When a pool cleaner meets a wall or ladder, a free-turning wheel round its hose pipe should roll it off. Design that wheel.

- Its axis leans 45°. The rim is between 290 and 355 mm across.
- It runs in a groove of a moulded nut, 16 mm wide. The groove's floor is 56.6 mm across at the lower end and 55.2 mm at the upper. The lower flank reaches 60.2 mm.
- Above the groove the nut's barrel is 57.4 mm across at most and narrows upward. Ten flutes run up it from the groove, where they are 1.5 mm deep. The wheel goes on over it by hand, without tools or further parts, and must stay on.
- A bump is 10 N, horizontal, at the rim.
- Water should pass through it with little drag.
- Sun, chlorinated water; 30,000 a year.

The hub has to stretch over the barrel and the spokes have to spring, so I mould the wheel in PP. It must be a UV-stabilised grade, as plain PP turns brittle in the sun.

The hub's bore follows the groove, 57.2 mm below and 55.8 mm above, with 0.3 mm of play. Only its upper end must stretch far, by 0.8 mm on the radius, and that ledge, which stands only between the barrel's flutes, then keeps it on. Ten slits, five from each face and 10 mm deep in a 15.4 mm hub, make the hub a zigzag that can stretch.

The rim is 320 mm across, 8.5 mm high and rounded. Five spokes, 4.4 x 7 mm, fork at 100 mm radius, which cuts the longest free arc of rim from 72° to 52° with little more drag.

Of the 10 N, 7 N bends the spokes along the axis. One alone would see 7 x 127 / 34 = 26 MPa; the rim spreads that. Spoke roots have 2.5 mm fillets. The slits' ends are the weakest place, and need a bump test.

The model, in build123d:

```python
"""Deflector. A rim on five forked spokes. The hub is slit from both faces and stretches over the nut."""

import math
from build123d import *

GROOVE_R = 27.6
GROOVE_W = 16
GROOVE_FLARE = 0.7  # groove and hub widen so much toward their lower end, so that only the hub's top end has to stretch far
HUB_IN, HUB_OUT, HUB_H = GROOVE_R + 0.3, 31, GROOVE_W - 0.6  # the barrel overhangs the top of the hub's bore by 0.8 mm
SLIT_W, SLIT_DEPTH, SLIT_TURN = 3.8, 10, 8.5
RIM_IN, RIM_OUT, RIM_H, RIM_BEAD = 155, 158.5, 8.5, 1.6
SPOKES, SPOKE_W, SPOKE_H, SPOKE_DRAFT, ROOT_R = 5, 4.4, 7, 3, 2.5
FORK_AT, FORK_TURN, FORK_R = 100, 26, 24


def polar(r, degrees):
    return Vector(r, 0).rotate(Axis.Z, degrees)


def profile(*points, plane=Plane.XZ):
    """A closed outline of straight lines; as (radius, z) it is a section to revolve."""
    with BuildSketch(plane) as sketch:
        with BuildLine():
            Polyline(*points, close=True)
        make_face()
    return sketch.sketch


def hub_slits(side):
    """The round-ended slits that enter the deflector's hub from its upper (1) or lower (-1) face."""
    half = SLIT_W / 2
    mouth, root = side * HUB_H / 2, side * (HUB_H / 2 - SLIT_DEPTH + half)
    with BuildPart() as slit:
        with BuildSketch(Plane.YZ.offset(HUB_IN - 1)):
            with BuildLine():
                Polyline((half, root), (half + 0.4, mouth), (-half - 0.4, mouth), (-half, root))
                ThreePointArc((-half, root), (0, root - side * (half - 0.1)), (half, root))
            make_face()
        extrude(amount=HUB_OUT - HUB_IN + 2, dir=(1, 0, 0))
    return [Rot(0, 0, (k + 0.5) * 360 / SPOKES + side * SLIT_TURN) * slit.part for k in range(SPOKES)]


arm = polar(RIM_IN + 2, FORK_TURN) - Vector(FORK_AT, 0)
spread, half_w = math.atan2(arm.Y, arm.X), SPOKE_W / 2
beside = Vector(-arm.Y, arm.X).normalized() * half_w
tip, crotch = Vector(FORK_AT, 0) + arm, Vector(FORK_AT + half_w / math.sin(spread), 0)
side = [Vector(HUB_IN + 1.5, half_w), Vector(FORK_AT - half_w * math.tan(spread / 2), half_w),
        tip + beside * 0.9 - arm.normalized() * 0.5, tip - beside * 0.9 - arm.normalized() * 2.5]
with BuildPart() as spoke:
    with BuildSketch() as plan:
        Polygon(*[(p.X, -p.Y) for p in side], (crotch.X, 0), *[(p.X, p.Y) for p in reversed(side)], align=None)
        fillet([v for v in plan.vertices() if abs(v.X - FORK_AT) < SPOKE_W and abs(v.Y) > 1], FORK_R)
        fillet([v for v in plan.vertices() if abs(v.Y) < 0.1], FORK_R / 3)
    extrude(amount=SPOKE_H / 2, taper=SPOKE_DRAFT)
    mirror(about=Plane.XY)
half, rim, mouth = HUB_H / 2, RIM_H / 2, HUB_IN + GROOVE_FLARE
with BuildPart() as part:
    revolve(profile((mouth, 0.3 - half), (mouth + 0.3, -half), (HUB_OUT - 0.2, -half), (HUB_OUT, 0), (HUB_OUT - 0.2, half), (HUB_IN, half)), Axis.Z)
    with BuildSketch(Plane.XZ) as section:
        add(profile((RIM_IN, 0), (RIM_IN + 0.3, -rim), (RIM_OUT - 0.3, -rim), (RIM_OUT, -1.5), (RIM_OUT + RIM_BEAD, -0.8), (RIM_OUT + RIM_BEAD, 0.8),
                    (RIM_OUT, 1.5), (RIM_OUT - 0.3, rim), (RIM_IN + 0.3, rim), plane=Plane.XY))
        fillet([v for v in section.vertices() if abs(v.Y) > rim - 0.1], 1)
    revolve(axis=Axis.Z)
    with PolarLocations(0, SPOKES):
        add(spoke.part)
    roots = [edge for edge in part.edges(Select.NEW) if math.hypot(*tuple(edge @ 0.5)[:2]) < HUB_OUT + 1]
    fillet(roots, ROOT_R)
    add(hub_slits(1) + hub_slits(-1), mode=Mode.SUBTRACT)

result = part.part
```
